Customers bolt a small collaborative robot arm onto the lift of a mobile base. This part is the surface that they bolt it to.

Origin on the arm's axis, y to the rear, in mm:

- Arm bases: either four M6 on a 110 circle or four M8 on a 132 circle, both at 45° to the axes, screwed in from above. Two 6 mm locating pins at (0, ±40).
- Support below: two upright ribs, 10 thick, at x = ±43, from y = −39 to 66, with M6 threads in their top edges at y = −16 and 20.
- An upright plate, 10 thick and 122 wide at the top, closes the ribs' rear end, from y = 66 to 76. Cover its top edge.
- The arm's base needs a flat top.
- Load: 600 N down on the axis.
- One on each base, 100 bases a year.

Both bolt circles put the arm's screws close to the ribs: at x = ±38.9 for M6 and ±46.7 for M8, against ribs at ±43. The load goes almost straight down into them, so the plate hardly bends. Its thickness follows from the threads. At 10 mm, M8 has 1.25 diameters. The ribs lie right under some holes, so the arm's screws mustn't reach through.

The four screws into the ribs are countersunk, because the arm's base sits over them. The rear pin hole is reamed to 6.02, so an arm can be taken off and put back in the same place. The front one is a milled slot, 6.02 wide and 7 long along y, which only keeps the arm from turning. With two round holes, pins and holes would have to agree within 0.02 over their 80 spacing, which a drill jig doesn't hold, so the second pin could jam. The slot gives it 0.5 either way.

The plate is 122 wide and 136 long, and reaches 77 back to cover the upright plate. It covers the full thickness and width of that plate's top edge; at 118 wide, 2 would stay bare at each end. Both arms' flanges overhang at the sides and front, though all their screws hold. The front corners have a radius of 10, and the rear ones of 1, as a larger one would bare the upright plate's corners.

It is laser-cut from 6061-T6, drilled in a jig, milled for the slot, tumbled and anodised.

The model, in FreeCAD:

```python
"""Arm shelf. Here the arm's axis is at y = -136, and the underside is at z = 0."""

import math
import FreeCAD as App
import Part
from FreeCAD import Vector

SIDES = (-1, 1)
CLEAR = {3: 3.4, 4: 4.5, 5: 5.5, 6: 6.6, 8: 9.0}  # ISO 273 medium
SUNK_HEAD = 2.24  # ISO 10642: head over thread
SLIP = 0.02
LEAD_IN = 0.5


def cos(degrees):
    return math.cos(math.radians(degrees))


def sin(degrees):
    return math.sin(math.radians(degrees))


def ring_of(circle, count, start=0.0):
    """Points evenly spaced on a bolt circle."""
    return [(circle / 2 * cos(start + 360 * k / count), circle / 2 * sin(start + 360 * k / count)) for k in range(count)]


def level(points, z, origin=(0, 0)):
    return [Vector(origin[0] + x, origin[1] + y, z) for x, y in points]


WEB_T = 10
WING_YS = (-45, -60)
SHELF_W = 122  # as wide as the top edge of the upright plate below
SHELF_L = 136
SHELF_R = 10
RIB_X = 43
RIB_SCREW_YS = (-116, -152)
ARM_Y, ARM_SCREWS = -136, {6: ring_of(110, 4, 45), 8: ring_of(132, 4, 45)}  # the bases of 3 kg and 5 kg collaborative arms (UR3e, UR5e)


def drilled(shape, points, d, depth):
    """Holes down from the points."""
    for p in points:
        shape = shape.cut(Part.makeCylinder(d / 2, depth, p - Vector(0, 0, depth)))
    return shape


def led_in(shape, points, d, size=LEAD_IN):
    for p in points:
        shape = shape.cut(Part.makeCone(d / 2, d / 2 + size, size, p - Vector(0, 0, size)))
    return shape


def reamed(shape, points, d, depth):
    return led_in(drilled(shape, points, d, depth), points, d)


def countersunk(shape, points, m, through):
    shape = drilled(shape, points, CLEAR[m], through)
    return led_in(shape, points, CLEAR[m], (SUNK_HEAD * m - CLEAR[m]) / 2)


def slot_along_y(x, y, length, width, height):
    """A round-ended slot, standing on z = 0."""
    r = width / 2
    h = length / 2 - r
    a, b = Vector(x + r, y - h, 0), Vector(x + r, y + h, 0)
    c, d = Vector(x - r, y + h, 0), Vector(x - r, y - h, 0)
    wire = Part.Wire([
        Part.LineSegment(a, b).toShape(),
        Part.Arc(b, Vector(x, y + h + r, 0), c).toShape(),
        Part.LineSegment(c, d).toShape(),
        Part.Arc(d, Vector(x, y - h - r, 0), a).toShape(),
    ])
    return Part.Face(wire).extrude(Vector(0, 0, height))


SHELF_SCREWS = [(s * RIB_X, y) for s in SIDES for y in RIB_SCREW_YS]


def make_arm_shelf():
    back = WING_YS[1] + 1
    shelf = Part.makeBox(SHELF_W, SHELF_L, WEB_T, Vector(-SHELF_W / 2, back - SHELF_L, 0))
    for y, r in ((back, 1), (back - SHELF_L, SHELF_R)):
        corners = [e for e in shelf.Edges
                   if e.BoundBox.ZLength > WEB_T / 2
                   and abs(e.CenterOfMass.y - y) < 0.01
                   and abs(abs(e.CenterOfMass.x) - SHELF_W / 2) < 0.01]
        shelf = shelf.makeFillet(r, corners)
    shelf = countersunk(shelf, level(SHELF_SCREWS, WEB_T), 6, WEB_T)
    for m, points in ARM_SCREWS.items():
        shelf = drilled(shelf, level(points, WEB_T, (0, ARM_Y)), m, WEB_T)
    shelf = reamed(shelf, [Vector(0, ARM_Y + 40, WEB_T)], 6 + SLIP, WEB_T)
    # the front pin only clocks the arm, so its slot gives along y
    shelf = shelf.cut(slot_along_y(0, ARM_Y - 40, 7, 6 + SLIP, WEB_T))
    return shelf.removeSplitter()


result = make_arm_shelf()
Part.show(result)
```
